Before each cut the torch is lowered until it touches the pipe and its holder floats up. A switch sees that rise; this part holds the switch. Datum: the centreline and mid-thickness of the flat arm that carries the torch, level with the upper fixing; y negative toward the torch.
- Arm: side face at x = 15, 8 mm thick, M3 threads in that face at z = 0 and −10.
- Switch: M12 x 1, upright at x = 32, y = −36, sensing face at z = 8.4, height adjustable.
- Holder: top face at z = 3, rising to 8; it spans x = ±35.
- Torch barrel, up to 35 mm across, stands at x = 0, y = −54.
- Load: the switch's 22 g, and knocks in use.
- One per machine, 200 a year.

The switch has to hang over a holder that rises to z = 8, from a fixing that lies below that height and to one side. One bend solves it: a leg down the arm's side and a flat tab over the holder.

It is laser-cut from 3 mm S235, bent, tapped and zinc-plated. The tab's underside is at z = 10, so the raised holder passes 2 mm below. In 3 mm the M12 x 1 thread has three turns, enough to set the height before a lock nut holds it.

The leg is 18 mm wide, with two 3.4 mm holes on the arm's mid-thickness; two screws stop it from turning. In front of the leg the tab narrows to 21 mm and starts at x = 23, which leaves 6.5 mm to the largest torch barrel. Steel suits the place: after a knock it can be bent back.

The model, in OpenSCAD:

```openscad
// Switch bracket. The brief's datum lies at (0, -51, -174) here; the axes point the same way.

$fn = 96;
eps = 0.01;

CLEAR_3 = 3.4;
SWITCH_D = 12;
SHELF_T = 3;
SCREW_Y = -25;
SLIDER_Y = [-22, 16];
TONGUE_W = 30;
TONGUE_T = 8;
TONGUE_Y = SCREW_Y + SLIDER_Y[0];
TOUCH_AT = [32, -87];
TOUCH_Z = -161;
BRACKET_SCREWS_Z = [-174, -184];

x = TOUCH_AT[0];
y = TOUCH_AT[1];
leg_y = TONGUE_Y - TONGUE_T / 2;

// A box between the two values of each of x, y and z.
module block(x, y, z) {
    translate([x[0], y[0], z[0]])
        cube([x[1] - x[0], y[1] - y[0], z[1] - z[0]]);
}

function arc(centre, r, from, to, steps = $fn / 4) =
    [for (i = [0:steps])
        let (a = from + (to - from) * i / steps)
        centre + r * [cos(a), sin(a)]];

// Section of bent sheet: a shelf to the right of a leg, the inside radius is one thickness.
module folded(left, right, bottom, top, thickness) {
    centre = [left + 2 * thickness, top - 2 * thickness];
    polygon(concat(
        [[right, top]],
        arc(centre, 2 * thickness, 90, 180),
        [[left, bottom], [left + thickness, bottom]],
        arc(centre, thickness, 180, 90),
        [[right, top - thickness]]
    ));
}

difference() {
    union() {
        translate([0, leg_y + 9, 0])
            rotate([90, 0, 0])
                linear_extrude(height = 18)
                    folded(TONGUE_W / 2, x + 12, BRACKET_SCREWS_Z[1] - 6, TOUCH_Z, SHELF_T);
        block([x - 9, x + 12], [y - 11, leg_y], [TOUCH_Z - SHELF_T, TOUCH_Z]);
    }

    translate([x, y, TOUCH_Z - SHELF_T - eps])
        cylinder(d = SWITCH_D, h = SHELF_T + 2 * eps);

    for (z = BRACKET_SCREWS_Z)
        translate([0, leg_y, z])
            rotate([0, 90, 0])
                cylinder(d = CLEAR_3, h = 40);
}
```
